On a vacuum interrupter's end cap, one part has to join bellows, cap and a plastic stem guide. Its braze face against the cap is z = 0; the cap is 1 mm thick over 0.1 mm of foil, with a 33.3 mm hole. Below, a bellows cuff 38 mm outside and 1 mm long must be seated at z = -1.9 mm under a filler ring 36.8 mm across and 0.4 mm thick. A field shield with a 41.1 mm hole is centred on the part at z = 0. The guide is pressed on from above: 16 ribs on a 32.5 mm circle must be gripped against turning, with room up to z = 8.1 mm. Its 28.3 mm hub reaches down to z = -0.45 mm, then a 27 mm sleeve with barbs 28.2 mm across hooks at z = -1.65 mm. Misuse brings up to 30 N m. Brazed at 880 °C; 30,000 a year.

So many coaxial seats within tenths of a millimetre call for turning. I use hollow 304L bar, which saves drilling out the core and brazes well once nickelled.

A flange 41 mm across lies under the cap and centres the field shield. Its underside has a 38.1 mm seat for the cuff and, 0.4 mm deeper, a 36.9 mm seat for the filler ring. A 33.2 mm pilot, 1 mm high, centres the cap's hole.

Above the pilot a 32.6 mm land rises to 7.5 mm. It is there for a straight knurl, about 33 mm over its crests, that bites into the plastic ribs and resists torque at any angle. This is still small enough to pass through the cap.

The bore is 28.7 mm for the hub and ends in a lip of 27.2 mm bore, 0.9 mm thick. The sleeve passes it, and the barbs spring out below with 0.15 mm of play.

The part in build123d (millimetres):

```python
"""Key ring. The flange's braze face on z = 0."""

from build123d import *

CAP_T = 1
STEM_CHAMFER = 0.5
BRAZE_PLAY = 0.1
BELLOWS_D = 38
CUFF_L, CUFF_BORE = 1, 36  # each end is a cuff at the full diameter with a turned-in lip
CUFF_SEAT = BELLOWS_D + BRAZE_PLAY
KEY_RING_D, KEY_RING_BORE, KEY_RING_T, PILOT_D = 41, 28.7, 1.5, 33.2
LIP_BORE, LIP_T = 27.2, 0.9  # for the guide's barbs
KNURL_D = 32.6
KNURL_TOP = 7.5
WIRE_T = 0.4
WIRE_D = CUFF_BORE + 2 * WIRE_T
WIRE_SEAT = WIRE_D + BRAZE_PLAY
OVER = (180, 0, 0)


def corners(sketch, *points):
    """The sketch's vertices at these points."""
    return [sketch.vertices().sort_by_distance(p)[0] for p in points]


def turned(steps, broken):
    """A round piece from (diameter, from, to) steps, chamfered at the (diameter, height) edges."""
    with BuildPart() as stem:
        with BuildSketch(Plane.XZ) as half:
            for diameter, start, end in steps:
                with Locations((0, start)):
                    Rectangle(diameter / 2, end - start, align=Align.MIN)
            chamfer(corners(half, *[(d / 2, z) for d, z in broken]), STEM_CHAMFER)
        revolve()
    return stem.part


bottom = -KEY_RING_T - WIRE_T - CUFF_L
with BuildPart() as ring:
    add(turned([(KEY_RING_D, bottom, 0), (PILOT_D, 0, CAP_T), (KNURL_D, CAP_T, KNURL_TOP)],
               [(KEY_RING_D, bottom), (KNURL_D, KNURL_TOP)]))
    with Locations(Location((0, 0, bottom), OVER)):
        CounterBoreHole(WIRE_SEAT / 2, CUFF_SEAT / 2, CUFF_L, CUFF_L + WIRE_T)
    with Locations((0, 0, KNURL_TOP)):
        CounterBoreHole(LIP_BORE / 2, KEY_RING_BORE / 2, KNURL_TOP + KEY_RING_T - LIP_T)

result = ring.part
```
